This is the lower half of a wind generator's turning casing; it runs on a fixed vertical shaft, outdoors, and nothing may rub. Heights count from the joint with the upper half, which is 204 mm across, bored 182, with six M5 threads on a 193 circle. A 6206 bearing (30 × 62 × 16) sits just below the joint. Under it a fixed collar has a 38 mm neck down to -23 and a 60 mm flange from -23 to -29, on a 64 mm pedestal. A steel magnet ring, 164 across, 6 thick and bored 56, lies on the joint plane with six 4.5 mm holes on an 80 circle. The magnets pull the halves together with 600 N, also during assembly. Wind loads the bearing with 920 N sideways. Two a year.

The bearing's outer ring turns under a steady wind load, so its seat must be tight: 61.98 mm, 16.1 deep. The magnet ring laps it by 3 mm and keeps it from climbing out. Seat, spigot and ring face are turned in one chucking from 6061, because their run-out becomes air-gap error.

The floor is only 5 mm thick. Around the bearing it deepens to a 92 mm boss, which backs the seat and gives the ring's M4 threads their 9 mm.

A 7 mm high spigot centres the upper half and carries an O-ring groove. Six 5.5 mm holes take the rim screws. Between them, three M5 threads hold jack screws that lower and lift the upper half against the magnets' pull.

Below, a lip bored 39 surrounds the collar's neck, and a skirt bored 66 reaches 4 mm down over the pedestal. Water has to climb this labyrinth, and no seal drags on the rotor.

The model, in OpenSCAD:

```openscad
// Generator lower cover. The magnets pull the halves together with 600 N: three M5 jack screws in its rim let the upper half down, and lift it again.

$fn = 96;
TURNED_FN = 360;  // facets of the large turned faces
eps = 0.01;

PITCH_M4 = 0.7;
CLEAR_M5 = 5.5;
TAP_DRILL_M4 = 3.3;
BREAK = 0.5;  // lead-in on turned edges
RING_FIT = 0.02;
DECK_Z = 390;
PANEL_T = 2;
COVER_TOP = DECK_Z + PANEL_T;
PROFILE = 20;
PLATE_T = 5;
PLATE_Z = COVER_TOP + PROFILE;
PEDESTAL_Z = PLATE_Z + PLATE_T;
PEDESTAL_BOSS = 64;
PEDESTAL_H = 55;
CASE_D = 204;
CASE_BOSS = 92;
SEAM_Z = 501;
CASE_WALL = 5;
CASE_BORE = 182;
CASE_SPIGOT_H = 7;
CASE_PCD = 193;
CASE_GROOVE = [178.9, 2.7, 2.6];  // O-ring: root diameter, width, height over the seam
ROTOR_BEARING = [30, 62, 16];
BEARING_SHOULDER = 54;
RING_ROOM = 0.1;
ROTOR_SEAT = ROTOR_BEARING[1] - RING_FIT;
ROTOR_SEAT_H = ROTOR_BEARING[2] + RING_ROOM;
THRUST_T = 6;
THRUST_NECK = 38;
MAZE_GAP = 1;  // the lower cover runs round collar and pedestal as a labyrinth, and nothing rubs
MAZE_LAP = 4;
YOKE_D = 164;
YOKE_PCD = 80;
POLES = 12;
CASE_SCREWS = POLES / 2;  // one to each pair of poles, so that the halves go together only north to south

SEAT_TOP_Z = PEDESTAL_Z + PEDESTAL_H;
SKIRT_BORE = PEDESTAL_BOSS + 2 * MAZE_GAP;
SKIRT_H = SEAM_Z - SEAT_TOP_Z + MAZE_LAP;
LIP_H = SEAM_Z - SEAT_TOP_Z - THRUST_T - MAZE_GAP;

// Corners as (diameter, z), anticlockwise
LOWER_COVER_OUTLINE = [
    [SKIRT_BORE, -SKIRT_H],
    [SKIRT_BORE + 2 * CASE_WALL, -SKIRT_H],
    [SKIRT_BORE + 2 * CASE_WALL, -LIP_H],
    [CASE_BOSS, -LIP_H],
    [CASE_BOSS, -CASE_WALL - 4],
    [CASE_BOSS + 8, -CASE_WALL],
    [CASE_D, -CASE_WALL],
    [CASE_D, 0],
    [CASE_BORE - 0.12, 0],
    [CASE_BORE - 0.12, CASE_SPIGOT_H],
    [YOKE_D + 0.3, CASE_SPIGOT_H],
    [YOKE_D + 0.3, 0],
    [ROTOR_SEAT, 0],
    [ROTOR_SEAT, -ROTOR_SEAT_H],
    [BEARING_SHOULDER, -ROTOR_SEAT_H],
    [BEARING_SHOULDER, -ROTOR_SEAT_H - MAZE_GAP],
    [THRUST_NECK + MAZE_GAP, -ROTOR_SEAT_H - MAZE_GAP],
    [THRUST_NECK + MAZE_GAP, -LIP_H],
    [SKIRT_BORE, -LIP_H]
];
YOKE_TAP = 9;

function half_section(outline) = [for (p = outline) [p[0] / 2, p[1]]];

// A half section of (radius, z) corners, anticlockwise, with its outside corners chamfered.
// Edges no longer than two chamfers stay sharp.
function broken(points, size = BREAK) =
    let (n = len(points))
    [for (k = [0 : n - 1])
        let (
            a = points[(k + n - 1) % n],
            b = points[k],
            c = points[(k + 1) % n],
            u = (b - a) / norm(b - a),
            v = (c - b) / norm(c - b),
            outside = cross(u, v) > 0.99,
            room = min(norm(b - a), norm(c - b)) > 2 * size + eps
        )
        each (outside && room ? [b - u * size, b + v * size] : [b])];

module circle_of(pcd, count, start = 0) {
    for (k = [0 : count - 1])
        rotate([0, 0, start + 360 * k / count])
            translate([pcd / 2, 0, 0])
                children();
}

module ring(d0, d1, z, width) {
    rotate_extrude($fn = TURNED_FN)
        translate([d0 / 2, z])
            square([(d1 - d0) / 2, width]);
}

module hole(d, depth) {
    translate([0, 0, -depth])
        cylinder(d = d, h = depth + eps);
}

// A blind thread, down from z = 0, with the tap drill's run-out and point.
module tapped_hole(d, core, pitch, depth) {
    drilled = depth + 3 * pitch;
    rotate_extrude()
        polygon([
            [0, -drilled - 0.3 * core],
            [core / 2, -drilled],
            [core / 2, -depth],
            [d / 2, -depth],
            [d / 2, eps],
            [0, eps]
        ]);
}

module cover() {
    difference() {
        rotate_extrude($fn = TURNED_FN)
            polygon(broken(half_section(LOWER_COVER_OUTLINE)));

        ring(CASE_GROOVE[0], CASE_BORE + 1, CASE_GROOVE[2], CASE_GROOVE[1]);

        // Case screws
        circle_of(CASE_PCD, CASE_SCREWS)
            hole(CLEAR_M5, CASE_WALL + 1);

        // Jack screws
        circle_of(CASE_PCD, 3, 30)
            hole(5, CASE_WALL + 1);

        // Yoke screws
        circle_of(YOKE_PCD, POLES / 2, 360 / POLES)
            tapped_hole(4, TAP_DRILL_M4, PITCH_M4, YOKE_TAP);
    }
}

cover();
```
